Please design the support that carries the moving end of a flat-cable loop on our pen gantry. It bolts to the outer side of the left nut housing, seen from the front, which travels 184 mm front to back at up to 100 mm/s.

Take the drive screw's axis as z = 0, the housing's mid-length as y = 0, positive to the back, and its outer face as x = 0, outward negative. The face has two M4 threads at y = 0, at z = -14 and z = 9.5. A self-adhesive cable clip, 18 wide in x and 10 long in y, must sit flat with its underside at z = -20, centred at x = -9.5, y = -16. It holds eight thin leads, which pull with a few newtons at most. Dry indoor air. We build 60 machines a year with one each.

This is a light bracket that has to put a small flat table in the right place. I print it in PA12 powder: 60 a year pays for no tooling, and the offset table comes out in one piece with the upright.

The upright is 3 mm thick, 16 wide and 35 high, enough to take both M4 screws through 4.5 mm holes. Two screws, 23.5 mm apart, keep it from turning when the cable pulls. The table is also 3 mm thick, with its top at z = -20. It is 19 wide, so the 18 mm clip has 0.5 mm to spare at each side, and it runs forward to y = -21, exactly where the clip ends. It reaches back under the upright's full width, so the two join along 16 mm.

The model, in FreeCAD:

```python
"""Bridge ribbon arm. From the Y screw's height on the left nut housing's outer face."""

import FreeCAD as App
import Part
from FreeCAD import Vector

LEFT = Vector(-1, 0, 0)
CLEAR = {2: 2.4, 3: 3.4, 4: 4.5}
Y_Z = 292
NUT_BLOCK_Y = 150
NUT_BLOCK_TOP = 14
ARM_SCREWS = (-14, 9.5)
CLIP_L = 10
CLIP_W = 18
Y_CLIPS = (182, NUT_BLOCK_Y - 16)
Y_TABLE_TOP = 272
RIBBON_ARM_T = 3


def block(x0, x1, y0, y1, z0, z1):
    return Part.makeBox(x1 - x0, y1 - y0, z1 - z0, Vector(x0, y0, z0))


def pins(points, way, d, length):
    return [Part.makeCylinder(d / 2, length, Vector(*p), way) for p in points]


top, end = Y_TABLE_TOP - Y_Z, Y_CLIPS[1] - NUT_BLOCK_Y - CLIP_L / 2
arm = block(-RIBBON_ARM_T, 0, -10, 6, top, NUT_BLOCK_TOP + 1)
arm = arm.fuse(block(-CLIP_W - 1, 0, end, 6, top - RIBBON_ARM_T, top)).removeSplitter()
arm = arm.cut(pins([(0, 0, z) for z in ARM_SCREWS], LEFT, CLEAR[4], RIBBON_ARM_T))

result = arm
Part.show(result)
```
